- Guides the front of a moving table over 820 mm of travel, indoors with some dust.
- Runs in a closed ball bushing block, 16 mm bore and 85 mm long, sealed at both ends.
- Held between two end blocks whose facing sides are 986 mm apart. Each has a 16 H7 seat, 17 mm deep, with a 9 mm hole on through the remaining 8 mm of wall.
- Carries 68 N from the table. The table can tilt, so 1 mm of sag in mid-span is allowed.
- Also ties the end blocks together when the carriage hits one of them with 1,180 N.
- One a year.

Ball bushings need a hard, ground track, so this is bought chromed shaft stock, ground to 16 g6. Only its ends are worked: faced, chamfered and tapped.

The length is 986 + 2 x 17 = 1,020 mm, which fills both seats. With the ends held in them, mid-span sag is 68 x 986³ / (192 x 205,000 x 3,217) = 0.5 mm, inside the limit.

To tie the blocks, each end has an M8 thread, 18 mm deep, for a screw through the block's wall. Even if one screw took the whole 1,180 N, its 36.6 mm² would see 32 MPa. A 1 mm chamfer leads each end into its seat and past the bushing's seals.

The part in CadQuery (millimetres):

```python
"""Guide shaft."""

import cadquery as cq

G_EIGHTH = 9.73  # the G1/8 port of ISO 228
PITCH = {3: 0.5, 4: 0.7, 5: 0.8, 6: 1.0, 8: 1.25, G_EIGHTH: 0.907, 10: 1.0, 22: 1.5}
TAP_DRILL = {3: 2.5, 4: 3.3, 5: 4.2, 6: 5.0, 8: 6.8}
THREAD_DEPTH = {4: 9, 5: 13, 6: 14, 8: 18}  # blind threads
LEAD_IN = 0.5
SHAFT_L = 1020
SHAFT_FIT = 15.98


def tapped(body, face, size, depth=None):
    """Blind threads, drilled three pitches deeper."""
    depth = depth or THREAD_DEPTH[size]
    return (
        body.faces(face)
        .workplane(origin=(0, 0, 0))
        .cboreHole(TAP_DRILL[size], size, depth, depth + 3 * PITCH[size])
    )


length = SHAFT_L
edge = 2 * LEAD_IN

shaft = cq.Workplane("XY").circle(SHAFT_FIT / 2).extrude(length)
shaft = shaft.edges("%CIRCLE").chamfer(edge)
shaft = tapped(shaft, ">Z", 8)
shaft = tapped(shaft, "<Z", 8)

result = shaft
```
